A drone's battery bay has a sheet-metal roof and floor, each with flanges turned down at the sides. This part ties roof to floor on one side, and hangs both from the landing leg's socket above. All the faces it meets are upright and in line: the flanges on its inner side, the socket on its outer side.

Interfaces, all M4, from the aircraft's middle and the floor's screw line:
- Floor flange: ±32 mm, height 0. The floor's top lies at 10.5 mm, and its rounded bend leaves a groove along this part.
- Roof flange: ±42 mm, height 87.5 mm.
- Leg socket: ±18.7 mm, height 108 mm; screws come from outside, and no nut can be held behind. An arm's tube, passed through the socket later, sets its place; until then all these screws stay slack.
- The body's skin begins at height 118 mm.

Worst load: batteries and payload, 18.5 kg, at 6.4 g in a landing. Assume the two sides carry all of it, 580 N each. Exposed to rain and grit. 240 a year.

Since the faces on either side are flat and parallel, a flat plate does the job with no bends. It is laser-cut from 3 mm 6061, tumbled and anodised.

Load hardly troubles it: 580 N on two M4 screws is 580 / (2 × 4 × 3) = 24 MPa in bearing. What counts is that the holes are cut in one setting, because all six must still meet their mates once the arm's tube has set the socket's place. M4 screws have 0.25 mm of play either way in this part's 4.5 mm holes and as much in the socket's own, so the socket can settle by 0.5 mm before they are tightened.

The outline follows the screws. It is 78 mm wide at the foot, widens to 112 mm just above the roof's screws, and ends in a narrower tab for the leg socket, which stops 3 mm below the skin. The four roof and floor holes are 4.5 mm. The two in the tab are 5.4 mm, for self-clinching nuts pressed in from behind, so the socket's screws need no second hand. A 52 × 8 mm slot above the foot, from height 7 to 15 mm, lets rain and grit out of the groove at the floor's edge.

The part in build123d (millimetres):

```python
"""Cheek. Flat: x runs along the aircraft from its middle, y is the height above the ground. The floor's screw line, the brief's height 0, is at y = 472."""

import math
from build123d import *

CLEAR = {3: 3.4, 4: 4.5, 5: 5.3, 6: 6.4}  # clearance holes
CLINCH = {3: (4.2, 6.3, 1.5), 4: (5.4, 7.9, 2)}  # self-clinching nuts: hole, body and height
SIDES = (1, -1)


def mirrored(points):
    return [(side * a, b) for side in SIDES for a, b in points]


DIHEDRAL = 5
ARM_Z = 602.5  # where the arms' axes meet
RISE = math.tan(math.radians(DIHEDRAL))
HUB_R = 80
BLOCK = 48
BLOCK_Z = ARM_Z + HUB_R * RISE
DECK_T = 2
LOWER_DECK_Z = BLOCK_Z - BLOCK / 2 - DECK_T
SHEET_T = 2
BAY_POST_L = 14
ROOF_Z = LOWER_DECK_Z - BAY_POST_L
CHEEK_T = 3
CHEEK_TOP = (56, ROOF_Z + SHEET_T)
CHEEK_FOOT = (39, 466)
CHEEK_TAB = (26, 587)
CHEEK_STEP = (46, 4)
CHEEK_SLOT, CHEEK_SLOT_Z = (52, 8), 483
ROOF_BOLT, FLOOR_BOLT, HEEL_BOLT = (42, 559.5), (32, 472), (18.7, 580)  # x and y


def both(half):
    """The outline that its right half gives."""
    return [*half, *[(-x, y) for x, y in half[::-1] if x]]


def rounded(points, radii):
    """A polygon with round corners, as a face."""
    arcs = []
    for k, b in enumerate(map(Vector, points)):
        u, v = (Vector(points[k - 1]) - b).normalized(), (Vector(points[(k + 1) % len(points)]) - b).normalized()
        r, half = radii[k] if isinstance(radii, list) else radii, math.acos(u.dot(v)) / 2
        arcs.append((b + u * r / math.tan(half), b + (u + v).normalized() * (r / math.sin(half) - r), b + v * r / math.tan(half)))
    return Face(Wire([e for a, b in zip(arcs, [*arcs[1:], arcs[0]]) for e in (Edge.make_three_point_arc(*a), Edge.make_line(a[2], b[0]))]))


step = CHEEK_TOP[1] + CHEEK_STEP[1]
half, radii = [CHEEK_FOOT, CHEEK_TOP, (CHEEK_STEP[0], CHEEK_TOP[1]), (CHEEK_STEP[0], step), (CHEEK_TAB[0] + 3, step), CHEEK_TAB], [4, 4, 1.5, 1.5, 4, 4]
with BuildPart() as cheek:
    with BuildSketch():
        add(rounded(both(half), [*radii, *radii[::-1]]))
        with Locations((0, CHEEK_SLOT_Z)):
            RectangleRounded(*CHEEK_SLOT, 2, mode=Mode.SUBTRACT)
        for d, places in ((CLEAR[4], [ROOF_BOLT, FLOOR_BOLT]), (CLINCH[4][0], [HEEL_BOLT])):
            with Locations(*mirrored(places)):
                Circle(d / 2, mode=Mode.SUBTRACT)
    extrude(amount=CHEEK_T)

result = cheek.part
```
